On a welding robot the two plugs of a motor lie in a cast box, which this part closes against dust and spatter. From the centre of the box's front face, the flat rim measures 38 by 144 mm with 4 mm corners round a 27 by 118 mm opening, and has M4 threads 65.5 mm above and below. One long side wall is notched right up to the face for the plugs; there a foam collar on the motor, 58 mm long and centred 33.5 mm below the middle, presses against that side and stands 5.5 mm out past the face, where this part must meet it. It is removed to reach the plugs, and 400 are needed a year.

The awkward place is the notch, where the box has no rim of its own. The cover's edge has to complete the wall there and give the foam something to press on. I make the plate 6 mm thick, so its edge backs the whole 5.5 mm strip of collar. A 2 mm sheet would leave 3.5 mm of it hanging free unless it had a bent flange.

The plate is exactly as large as the rim, 38 by 144 mm with 4 mm corners, so its long edge continues the side of the box in one plane. Two 4.5 mm holes, 131 mm apart, take the M4 screws.

Mild steel stands up to spatter and is painted. The part is a single laser cut, with no bend and no machining.

The part in CadQuery (millimetres):

```python
"""Terminal cover. Shuts in the plugs of motor 2; its edge bears on the motor's collar.
The centre of the box's front face lies at x = -173, y = 280, z = 0; y runs up the box and z out of it."""

import cadquery as cq

CLEARANCE = {3: 3.4, 4: 4.5, 5: 5.5, 6: 6.6, 8: 9, 10: 11}
HATCH_THICK = 6

POCKET = (38, 144, 4)
POCKET_AT = (-173, 280)
POCKET_SCREWS = [(0, side * 65.5) for side in (-1, 1)]

width, height, radius = POCKET

result = (
    cq.Workplane("XY", origin=(*POCKET_AT, 0))
    .rect(width, height)
    .extrude(HATCH_THICK)
    .edges("|Z")
    .fillet(radius)
    .faces(">Z")
    .workplane(origin=(*POCKET_AT, HATCH_THICK))
    .pushPoints(POCKET_SCREWS)
    .hole(CLEARANCE[4])
)
```
